This part forms the front of an unmanned aircraft's outer wing and joins its upper and lower skins.

Datum: the foremost line of the wing, on its middle plane; sections are square to that line.

- The upper contour rises 1.5 mm straight, then turns 45° on an 11 mm radius. A 1.5 mm flat follows, then 26° on a 35 mm radius. The lower contour mirrors it.
- The skins are 1 mm aluminium. They begin 17.6 mm aft and 18.7 mm from the middle plane, on a 15 mm flat sloped at 19°, and must lie flush.
- Length 3,211 mm. Both ends lie parallel to the line of flight, 22° off square.
- The first rib begins 34 mm aft.
- Air pressure up to 3 kPa, knocks in handling, rain.
- Four a year, for either wing.

One section runs unchanged for over three metres, so I extrude it in 6063-T6. Milling that length would waste most of a bar, and a single pressing run covers years of demand. Sawing both ends at 22° is the only other shaping.

The nose wall is 1.5 mm and follows the given contour. Where the skins begin, the section steps in by 1.12 mm, for the skin and its glue. A lip of 1.5 mm then runs under the whole 15 mm flat, so each skin has a straight seat.

A plain step would leave a thin neck behind the nose. The inner face therefore swings inward over the 35 mm curve, and the wall grows toward the step. The back stays open between the lips, which saves metal and needs no core in the die. Upper and lower halves match, so the piece turns over for the other wing.

The part in FreeCAD (millimetres):

```python
"""Leading edge. An extrusion, mitred at both ends."""

import math

import FreeCAD as App
import Part
from FreeCAD import Vector

BOND = 0.12  # glue line
SEAM = 0.25  # half the gap where two skins butt
HALF_SPAN, SWEEP = 4267, 22
KINK_X = 1270
SKIN = 1.0
NOSE_RUN = ((0, 1.5), (11, 45), (0, 1.5), (35, 26), (0, 15), (90, 13), (0, 33))  # (radius, angle) or (0, length)
NOSE_LAP, NOSE_WALL = 4, 1.5  # the skins start on this flat of the run, where they lap the extruded leading edge
PLATE = 15
FIN_WALL = 2
sin, cos, tan = (lambda a, f=f: f(math.radians(a)) for f in (math.sin, math.cos, math.tan))
FIN_CORE = PLATE / 2 + BOND
FIN_X = HALF_SPAN - FIN_CORE - FIN_WALL
TIP_X = FIN_X - FIN_CORE - FIN_WALL


def spaced(a, b, count):
    return [a + (b - a) * k / count for k in range(count + 1)]


def walk(run, depth, steps=1):
    """Points (n, z, heading) along a run of flats and arcs, depth under its surface."""
    points = [(depth, 0, 90)]
    for radius, size in run:
        n, z, heading = points[-1]
        for share in spaced(0, size, steps)[1:]:
            if radius:
                r, a = radius - depth, heading - share
                points.append((n + r * (sin(heading) - sin(a)), z + r * (cos(a) - cos(heading)), a))
            else:
                points.append((n + share * cos(heading), z + share * sin(heading), heading))
    return points


def along_wing(x, n):
    """The distance along the leading edge of the point at x that lies n behind it."""
    return (x - KINK_X + n * sin(SWEEP)) / cos(SWEEP)


def aerofoil_edges(depth):
    points = [Vector(0, n, z) for n, z, _ in walk(NOSE_RUN, depth, 2)]
    return [Part.Arc(*points[2 * k:2 * k + 3]) if radius else Part.LineSegment(points[2 * k], points[2 * k + 2])
            for k, (radius, _) in enumerate(NOSE_RUN)]


def leading_edge_section():
    """The nose of the aerofoil, with a lip for each skin. y runs aft, z up."""
    under = SKIN + BOND
    outside = aerofoil_edges(0)[:NOSE_LAP]
    lip, back = (aerofoil_edges(depth)[NOSE_LAP] for depth in (under, under + NOSE_WALL))
    inside = aerofoil_edges(NOSE_WALL)[:NOSE_LAP - 1]
    n, z, _ = walk(NOSE_RUN, NOSE_WALL + 0.3, 2)[2 * NOSE_LAP - 1]
    root = Vector(0, n, z)
    upper = [
        *outside[1:],
        Part.LineSegment(outside[-1].EndPoint, lip.StartPoint),
        lip,
        Part.LineSegment(lip.EndPoint, back.EndPoint),
        back,
        Part.Arc(inside[-1].EndPoint, root, back.StartPoint),
        *inside[1:],
    ]
    upper = [curve.toShape() for curve in upper]
    lower = [edge.mirror(Vector(0, 0, 0), Vector(0, 0, 1)) for edge in upper]
    fronts = []
    for run in (outside, inside):
        top = run[0].EndPoint
        fronts.append(Part.LineSegment(top, Vector(top.x, top.y, -top.z)).toShape())
    return Part.Face(Part.Wire(Part.sortEdges(upper + lower + fronts)[0]))


LEADING_EDGE_RUN = along_wing(KINK_X + SEAM, 0), along_wing(TIP_X - SEAM, 0)

edge = leading_edge_section().extrude(Vector(HALF_SPAN, 0, 0))
corners = [Vector(LEADING_EDGE_RUN[end] + n * tan(SWEEP), n, -400) for end, n in ((0, -5), (1, -5), (1, 50), (0, 50))]
mitres = Part.Face(Part.makePolygon(corners + corners[:1])).extrude(Vector(0, 0, 800))

result = edge.common(mitres)
Part.show(result)
```
